This roller returns a toothed belt at the front end of the bridge's travel. The belt is a T10, 32 mm wide, with its teeth toward the roller. At the other end it runs on a 32-tooth pulley with a pitch radius of 50.9 mm, and both runs must stay parallel. The tooth tips lie 3.5 mm inside the pitch line.

The roller turns on two 6002 bearings (15 × 32 × 9 mm), whose inner rings sit against a fixed collar 38 mm long and 20 mm thick. The cheeks beside it are 66 mm apart. It carries up to 2.1 kN and turns at 280 rpm, reversing with every case; the belt and its twin at the other end of the bridge, which has a roller like this one, move 148 kg between them. The belt must not wander off. Sixty a year, in a dusty hall.

Parallel runs fix the tread: 2 × (50.9 − 3.5) gives 94.8 mm, smooth, with the tooth tips running on it. Teeth aren't needed, since the roller drives nothing.

I turn it from 6061 bar and anodise it against wear. The 38 mm collar and two 9 mm bearings make it 56 mm wide. A seat of 31.98 mm is bored 9 mm deep from each end, with a 28 mm bore between, whose shoulders set the outer rings and clear the collar. Rims of 102.8 mm stand 4 mm above the tread, 34 mm apart, so the belt has 1 mm of play on each side.

The body stays solid. At about 1 kg each, the two rollers add some 1 kg to the 148 kg that the two belts move, so pockets would gain nothing.

CAD program (build123d, mm):

```python
"""X idler."""

from build123d import *

X_BELT_W = 32
IDLER_W = 56
X_IDLER_D = 94.8
BEARING_6002 = (15, 20.4, 32, 9)
SEAT_GRIP = 0.02


def turned(*profile):
    """A solid of revolution about z from (diameter, z) points."""
    with BuildSketch(Plane.XZ) as half:
        Polygon(*((d / 2, z) for d, z in profile), align=None)
    revolve(half.sketch, Axis.Z)


tread = X_IDLER_D
belt_width = X_BELT_W

seat, deep = BEARING_6002[2] - SEAT_GRIP, BEARING_6002[3]
half, gap, rim = IDLER_W / 2, belt_width / 2 + 1, tread + 8
outside = [(rim - 1, half), (rim, half - 0.5), (rim, gap), (tread, gap)] if belt_width else [(tread - 1, half), (tread, half - 0.5)]
side = [(seat - 4, half - deep), (seat, half - deep), (seat, half - 0.5), (seat + 1, half), *outside]
with BuildPart() as roller:
    turned(*side, *((d, -z) for d, z in side[::-1]))

result = roller.part
```
